A robot's ball caster has to hang at a set distance below its circuit board. This piece fills the space and is clamped there by the caster's own screws.

- Datum: the caster's axis and the lower seat; screws on the x axis
- Lower seat on the caster's lid; board's underside exactly 7 mm above it
- The lid carries a ring 10.2 mm across and 1.2 mm high, narrowing upward, which must centre this piece
- Two 2 mm screws pass through at x = ±8.25 mm
- Room: sensors at x = ±10.9 mm; the board's rim 8 mm ahead of the axis
- Load: 50 N of compression when the nose is pushed down, plus the screws' clamping
- Indoors; 10,000 a year

Only the height has to be exact, and the load is light, so ABS is enough. It shrinks little and evenly in the mould, which helps to hold the 7 mm.

The body is a tube 15.5 mm across with two ears 5 mm wide for the screws. The ears reach x = ±10.5, which leaves 0.4 mm to the sensors. The tube stops 0.25 mm inside the board's rim.

The bore is 10.4 mm at the lower seat and fits over the lid's ring with 0.2 mm of play. It runs right through, which saves material and keeps the wall near 2.5 mm; a solid block would sink as it cooled. The tube alone has about 100 mm² of section, so 50 N is only 0.5 MPa.

Screw holes are a plain 2.2 mm, because the threads bite further down. The outside and the bore both taper upward, so the piece leaves a simple two-part mould.

CAD program (CadQuery, mm):

```python
"""Caster spacer."""

import cadquery as cq

WHEEL_D = 34
AXLE_Z = WHEEL_D / 2
MOTOR_H = 10
LOWER_Z = AXLE_Z + MOTOR_H / 2
M2_CLEAR = 2.2
DEEP_DRAFT = 0.7


def both(x, y):
    return [(x, y), (-x, y)]


CASTER_SCREW_X = 8.25  # given by the caster's screws
CUP_D = 15.5
CUP_TOP = 14
CUP_EAR_D = 5
CUP_EAR_OUT = 10.5
EAR_BLEND = 0.7
LID_T = 1
SPACER_BORE = 10.4
SPACER_Z = CUP_TOP + LID_T


def caster_ears(z):
    return cq.Workplane("XY", origin=(0, 0, z)).slot2D(2 * CUP_EAR_OUT, CUP_EAR_D)


def ear_roots(part):
    """The four upright edges in which the ears meet the barrel."""
    x, y = CUP_D / 2, CUP_EAR_D / 2 + 0.3
    return part.edges(cq.selectors.BoxSelector((-x, -y, 1), (x, y, height - 1)))


height = LOWER_Z - SPACER_Z
ears = caster_ears(0).extrude(height, taper=DEEP_DRAFT)
spacer = cq.Workplane("XY").circle(CUP_D / 2).extrude(height, taper=DEEP_DRAFT).union(ears)
spacer = ear_roots(spacer).fillet(EAR_BLEND)
spacer = spacer.cut(cq.Workplane(obj=cq.Solid.makeCone(SPACER_BORE / 2, SPACER_BORE / 2 - 0.1, height)))
screws = cq.Workplane("XY").pushPoints(both(CASTER_SCREW_X, 0)).circle(M2_CLEAR / 2).extrude(height)

result = spacer.cut(screws)
```
